We need the cover that closes the underside of a small servo, over its control board. Measure down from the joint with the case, whose outline there is 40.1 x 20.2 with 1 mm corners.

Four 2 mm screws at (±17.7, ±7.7) clamp it. Their heads are 3.8 across and must bear 5.6 below the joint to get their full bite; they may stand proud underneath. Four case pegs, 1.2 x 1.1 with 0.4 corners, at (±14.9, ±8.25), reach 3.1 down and should locate the cover.

The board, 1 thick and 30.8 x 17.2 with a tongue 10.8 wide that runs out to x = 18.4, has its underside at 4.1 and must not rattle away from the pegs; it is soldered to the motor, whose solder tags reach 4.5. Two case pins, 1.1 across at (-6.2, ±8.25), pass through notches of the board and reach 4.7. At the -x end a rubber cable grommet, 7.4 x 3.4 in its groove, needs an opening 7 wide and 3 high, open to the joint, in a 1.2 wall. The cover itself may be 7 deep. Dry indoor use, 60,000 a year.

A shallow tray, 6.3 deep, does the whole job. It is moulded in PA6-GF30 with 1.2 walls and floor, which leaves 0.6 under the solder tags and 0.4 under the two pins.

The corners are solid posts around the screws. Outside they step back by 0.7 from the underside, which puts the heads' seats 5.6 below the joint. Inside, wall and post form a corner that each peg enters with 0.1 of room, so the cover locates without extra features. The rim is chamfered by 0.3 to lead pegs and board in.

A small ledge under each peg rises to 4.3 below the joint. The board is thus trapped between peg and ledge with 0.2 of play, within which its soldering to the motor holds it still, and no screw is needed.

The grommet's notch is 7.15 wide at the joint and narrows downward, so the rubber enters lightly squeezed and tightens as it seats.

The part in build123d (millimetres):

```python
"""Bottom cover. Heights count up from its underside; the joint with the case, LOWER_SEAM, is at 6.3."""

from functools import cache
from math import radians, tan
from build123d import *

LENGTH = 40.1
WIDTH = 20.2
LOWER_SEAM = 6.3
CORNER_R = 1.0
BOTTOM_EDGE_R = 0.9
DRAFT, SHORT_DRAFT = 0.5, 1.5  # on deep walls and on low ones
WALL, ROOM_R, FLOOR_R, MOULD_PLAY = 1.2, 0.5, 0.3, 0.1
SCREW_X, SCREW_Y, SCREW_SEAT_Z, HEAD_POCKET_R, SEAT_EDGE_R = 17.7, 7.7, 0.7, 2.3, 0.8
SCREW_HOLE_D = 2.2
POST_R = 2.1
LEAD_IN = 0.3
PEG_L, PEG_W, LEDGE_T = 1.2, 1.1, 0.7
PEG_X = SCREW_X - POST_R - MOULD_PLAY - PEG_L / 2
BOARD_Z = 2.2
BOARD_PLAY = 0.2
NOTCH_W = 7.0
NOTCH_H = 3.0
CABLE_Z = LOWER_SEAM - NOTCH_H / 2
UP = (Align.CENTER, Align.CENTER, Align.MIN)
SCREW_PLACES = [(sx * SCREW_X, sy * SCREW_Y) for sx in (-1, 1) for sy in (-1, 1)]


def level(z):
    return Plane.XY.offset(z)


def case_size(z, inset=0.0):
    """Length and width of the case at a height above the lower seam."""
    less = 2 * (inset + (z - LOWER_SEAM) * tan(radians(DRAFT)))
    return LENGTH - less, WIDTH - less


def extrude_drafted(amount, angle, mode=Mode.ADD, end_r=0):
    """Extrudes the pending sketch along z, its sides leaning in by the mould's draft and its far end rounded by end_r."""
    for prism in extrude(amount=amount, mode=Mode.PRIVATE).solids():
        faces = prism.faces().sort_by(Axis.Z, reverse=amount < 0)
        prism = prism.draft(faces[1:-1], Plane(faces[0].center(), z_dir=(0, 0, amount)), angle)
        if end_r:
            prism = prism.fillet(end_r, prism.faces().sort_by(Axis.Z, reverse=amount < 0)[-1].edges())
        add(prism, mode=mode)


def corner_posts(radius):
    """Four blocks, rounded about the screws, that run out through the corners."""
    with BuildSketch() as posts:
        with GridLocations(2 * (SCREW_X + POST_R), 2 * (SCREW_Y + POST_R), 2, 2):
            RectangleRounded(2 * (POST_R + radius), 2 * (POST_R + radius), radius)
    return posts.sketch


def room_outline(z, inset=0.0):
    """The space inside the walls and between the screw posts, drawn in by inset."""
    with BuildSketch() as room:
        Rectangle(*case_size(z, WALL + inset))
        add(corner_posts(POST_R + inset), mode=Mode.SUBTRACT)
        if inset < ROOM_R:
            along, across = room.vertices().group_by(Axis.X), room.vertices().group_by(Axis.Y)
            fillet(along[0] + along[-1] + across[0] + across[-1], ROOM_R)
    return room.sketch


@cache
def bottom_skin():
    """The outside of the bottom cover, as a solid."""
    with BuildPart() as skin:
        with BuildSketch(level(LOWER_SEAM)):
            RectangleRounded(LENGTH, WIDTH, CORNER_R)
        extrude_drafted(-LOWER_SEAM, DRAFT, end_r=BOTTOM_EDGE_R)

        # the corners step back, with rounded edges, to seat the screw heads
        with BuildSketch():
            add(corner_posts(HEAD_POCKET_R))
        extrude(amount=SCREW_SEAT_Z + BOTTOM_EDGE_R, mode=Mode.SUBTRACT)
        with BuildSketch(level(LOWER_SEAM)):
            RectangleRounded(LENGTH, WIDTH, CORNER_R)
        extrude_drafted(SCREW_SEAT_Z - LOWER_SEAM, DRAFT, end_r=SEAT_EDGE_R)
    return skin.part


with BuildPart() as cover:
    add(bottom_skin())

    # hollow, with a lead-in for board and pegs and a ledge for the board under each peg
    with BuildSketch(level(LOWER_SEAM)):
        add(room_outline(LOWER_SEAM))
    extrude_drafted(WALL - LOWER_SEAM, DRAFT, Mode.SUBTRACT, FLOOR_R)
    chamfer(cover.faces().sort_by(Axis.Z)[-1].inner_wires()[0].edges(), LEAD_IN)
    with BuildSketch(level(WALL)):
        with GridLocations(2 * PEG_X - PEG_L / 2, WIDTH - 2 * WALL - PEG_W, 2, 2):
            Rectangle(LEDGE_T, PEG_W + 0.4)
    extrude_drafted(BOARD_Z - BOARD_PLAY - WALL, SHORT_DRAFT)
    with Locations(*[(x, y, SCREW_SEAT_Z) for x, y in SCREW_PLACES]):
        Cone(SCREW_HOLE_D / 2 - 0.05, SCREW_HOLE_D / 2 + 0.05, LOWER_SEAM - SCREW_SEAT_Z, align=UP, mode=Mode.SUBTRACT)

    # notch for the grommet
    with BuildSketch(Plane.YZ.offset(-LENGTH / 2)):
        with Locations((0, CABLE_Z)):
            Trapezoid(NOTCH_W + 0.15, NOTCH_H, 87, rotation=180)
    extrude(amount=2 * WALL, mode=Mode.SUBTRACT)

result = cover.part
```
